Smallest of five openings through which stems are pulled to strip their buds; one per machine, 300 a year. It takes stems of 4 to 4.7 mm.

Measure from the front face of the stainless die plate. The plate is 5 mm thick and has a reamed 8 mm hole for this part. Behind the plate there is open space at least 8 mm round the hole's axis.

Two rollers grip the stem 140 mm behind the datum. They are 124 mm wide, and this hole sits 44 mm off their middle, so the stem must be steered well enough to stay on them.

Buds should break off clear of the plate, at least 8 mm in front of it. A pull of up to 1,780 N pushes the part backwards. Resin and alcohol are always present.

Turned from stainless 304 bar, this is a shouldered tube with a 4.76 mm bore. The shoulder carries the pull, so a weld at the plate's back only keeps the tube in place. With a 9.5 mm head on the 8 mm hole the seat is about 20 mm², and 1,780 N gives 86 MPa, well under yield.

The head stands 11 mm in front of the plate, which puts the stripping edge clear of it. Its outer rim has a 0.5 mm chamfer.

The spigot is 7.94 mm, a close slip fit in the reamed hole. It is 15 mm long and so runs 10 mm past the plate. That gives 26 mm of guidance in all. A 4 mm stem can then wander about 4 mm by the time it reaches the rollers, and stays 12 mm inside their ends. With a spigot flush with the plate it would wander nearly 7 mm.

The model, in CadQuery:

```python
"""Die tube A."""

import cadquery as cq

DIE_T = 5
SPIGOT_PLAY = 0.03
DIES = {  # inch size: place, bore, spigot, its length, outside, height
    "3-16": (-44, 4.76, 8, 15, 9.5, 11), "1-4": (-23.5, 6.35, 9.5, DIE_T, 11, 11), "3-4": (0, 19.05, 22, DIE_T, 23.5, 18),
    "3-8": (27, 9.53, 12.5, DIE_T, 14, 11), "1-2": (46, 12.7, 16, 30, 17.5, 18)}


def make_die_tube(size):
    """The shoulder takes the pull; the spigot is welded at the back of the die plate. The outer two run on, to keep stems on the rollers."""
    _, bore, spigot, length, outside, height = DIES[size]
    return (
        cq.Workplane("XY")
        .circle(outside / 2)
        .extrude(height)
        .faces(">Z")
        .edges()
        .chamfer(0.5)
        .faces("<Z")
        .workplane()
        .circle(spigot / 2 - SPIGOT_PLAY)
        .extrude(length)
        .faces("<Z")
        .workplane()
        .hole(bore)
    )


result = make_die_tube("3-16")
```
